Inside each rubber track of a fire robot, mud drops from the upper run onto the wheels. We need a guard over the space between the two side plates, which stand 135 mm apart. The outer plate comes off for service; the inner one, of weldable steel, stays.

Side view, in mm from one point on the floor, x towards the sprocket:
- outer plate's upper edge: (250, 238) to (812, 300), then down to (862, 85)
- idler: 220 across at (255, 148), moves up to 24 towards the sprocket
- road wheel: 220 across at (675, 148)
- sprocket: (1015, 245), 376 over its teeth
- spacers: 30 across at (398, 221) and (765, 263)

The belt's horns pass above. Expect stones, water and constant shaking. Quantity: 240 a year.

One strip of 4 mm S235, laser-cut and bent once, follows the plate's top edge and turns down its tail. I weld it to the inner plate only, so the outer plate still comes off. At 134 mm wide it stops 1 mm short of that plate.

The front end starts 105 mm along the top edge. There it clears the idler by 12 mm even when the idler is slid fully back. The top leg then passes about 20 mm above the road wheel and 10 mm or more above the spacers.

The tail drops 110 mm from the corner. Its outer face lies 8 mm in from the plate's rear edge and passes the sprocket's teeth at 5 mm, close enough to leave little room for mud. The bend has a 12 mm inside radius, three times the thickness. The cut edges are broken by 0.3 mm because hands reach in here.

The part in CadQuery (millimetres):

```python
"""Mud guard."""

import cadquery as cq

EDGE_BREAK = 0.3  # brushed or milled on the cut edges that a hand meets; small pieces are tumbled instead
PLATE_T, INNER_T, PLATE_IN = 10, 15, 70  # the inner plate alone carries sprocket and drive
PLATE_OUT = PLATE_IN + PLATE_T
INNER_FACE = PLATE_OUT - INNER_T
PLATE_NOSE = [(250, 238), (182, 203), (182, 93), (250, 48), (700, 48)]
PLATE_TAIL = [(862, 85), (812, 300)]
GUARD_T, GUARD_INSET, GUARD_FROM, GUARD_DROP = 4, (4, 10), 105, 110  # the mud guard along the plates' top and tail
BEND_R = 12

GUARD_HALF = (INNER_FACE + PLATE_IN - 1) / 2

start, corner, end = cq.Vector(PLATE_NOSE[0]), cq.Vector(PLATE_TAIL[1]), cq.Vector(PLATE_TAIL[0])
top, tail = (corner - start).normalized(), (end - corner).normalized()
knee = corner + tail * GUARD_INSET[0] - top * GUARD_INSET[1]
front = start + top * GUARD_FROM + tail * GUARD_INSET[0]
foot = knee + tail * GUARD_DROP

# half the thickness, square to the top, square to the tail and across the knee
up = cq.Vector(0, 0, 1).cross(top)
back = cq.Vector(0, 0, 1).cross(tail)
miter = (up + back) * (GUARD_T / 2 / (1 + up.dot(back)))
up, back = up * (GUARD_T / 2), back * (GUARD_T / 2)
outer, inner = knee + miter, knee - miter

result = (
    cq.Workplane("XZ", origin=(0, GUARD_HALF, 0))
    .polyline([front + up, outer, foot + back, foot - back, inner, front - up])
    .close()
    .extrude(2 * GUARD_HALF)
    .edges(cq.selectors.NearestToPointSelector((outer.x, 0, outer.y)))
    .fillet(BEND_R + GUARD_T)
    .edges(cq.selectors.NearestToPointSelector((inner.x, 0, inner.y)))
    .fillet(BEND_R)
    # the cut edges: around both sides and both ends
    .faces("<Y or >Y or <X or <Z")
    .edges()
    .chamfer(EDGE_BREAK)
)
```
